A fan motor's turning aluminium bell carries this part, which blows air over forty fixed ribs that cool the power electronics. From a rear-facing shoulder of 148.4 mm diameter, the bell's skirt runs back 25 mm at 146 mm diameter, with a groove 145 mm in diameter from 11.4 to 16.4 mm behind the shoulder; in front of the shoulder, two opposite ribs 4 mm wide reach out to 77 mm radius and can drive the part. The fixed ribs lie between 75 and 110 mm radius with their tops 19 mm behind the shoulder, their metal may reach 85 °C, and the part, made 3,000 times a year, runs at 2,970 rpm and must stay seated at 3,560 rpm.

The part has to move air, hold on to a smooth skirt and stay there at overspeed. Injection moulding in PBT-GF30 V0 gives blades and snap fingers in one piece.

A 2 mm disc of 196 mm diameter carries 23 radial blades, 14 mm high, which pass the fixed ribs with 3 mm to spare. As 23 and 40 share no factor, the blades don't all meet ribs at once.

The sleeve is split into 23 fingers, whose barbs catch the full 0.5 mm of the groove's depth and press on its floor by another 0.04 mm. Snapping on strains them by about 1.5 × 1.6 × 0.54 / 11² = 1 %. The groove gives 0.4 mm of overtravel, so the barbs drop in surely. The bore narrows steadily to the barb, so the mould's core pulls straight out.

At speed the blades, all on one side, try to roll the disc and lift the fingers. A 12 mm collar on the other side counterweighs them; the remaining lift is estimated at 0.2 mm and needs a test. Two 4.5 mm notches in the collar take the driving ribs.

CAD program (build123d, mm):

```python
"""Cooling ring."""

from build123d import *

SKIRT_R = 73
COOLER_R, COOLER_H, COOLER_BLADES = 98, 16, 23
BEAD = 0.5
BARB_L = 4
KEYS, KEY_R, KEY_W = 2, 77, 4  # ribs that drive the cooling ring
COOLER_COLLAR = 12  # counterweighs the blades, so that the ring stays flat at speed and its fingers stay in their groove
PLASTIC_FIT = 0.08
OUTWARD = (Align.MIN, Align.CENTER)


def turned(*corners):
    """A solid of revolution about z from corners (r, z) or (r, z, fillet)."""
    with BuildPart() as solid:
        with BuildSketch(Plane.XZ) as section:
            Polygon(*[c[:2] for c in corners], align=None)
            for r, z, radius in (c for c in corners if len(c) == 3):
                fillet(section.vertices().sort_by_distance((r, z, 0))[0], radius)
        revolve(axis=Axis.Z)
    return solid.part


def cooler_bore():
    """From the barb to the chamfered mouth."""
    barb = SKIRT_R - BEAD - PLASTIC_FIT / 2
    return [(barb, COOLER_H), (barb + 0.02, COOLER_H - 1.5), (SKIRT_R + 0.1, COOLER_H - BARB_L), (SKIRT_R + 0.22, 0.6), (SKIRT_R + 0.7, 0)]


def finger_gaps():
    """They part the cooling ring's sleeve into snap fingers."""
    with BuildPart() as gaps:
        with BuildSketch(Plane.XY.offset(COOLER_H)):
            with PolarLocations(SKIRT_R + 1, COOLER_BLADES, 180 / COOLER_BLADES):
                Rectangle(6, 15)
        extrude(amount=3.5 - COOLER_H, taper=2)
    return gaps.part


with BuildPart() as cooler:
    add(turned((COOLER_R, 0), (COOLER_R - 0.05, 2), (SKIRT_R + 1.9, 2, 1.2), (SKIRT_R + 1.2, COOLER_H), *cooler_bore()))
    with BuildSketch(Plane.XY.offset(2)):
        with PolarLocations(SKIRT_R + 6, COOLER_BLADES):
            Rectangle(COOLER_R - SKIRT_R - 7, 1.7, align=OUTWARD)
    extrude(amount=COOLER_H - 2, taper=1)
    add(finger_gaps(), mode=Mode.SUBTRACT)
    with BuildSketch():  # collar, notched for the bell's ribs
        Circle(KEY_R)
        Circle(KEY_R - 2, mode=Mode.SUBTRACT)
        with PolarLocations(0, KEYS):
            Rectangle(COOLER_R, KEY_W + 0.5, align=OUTWARD, mode=Mode.SUBTRACT)
    extrude(amount=-COOLER_COLLAR, taper=2)
    fillet(cooler.edges().filter_by(GeomType.CIRCLE).filter_by(lambda e: abs(e.radius - KEY_R) < 0.01), 1)

result = cooler.part
```
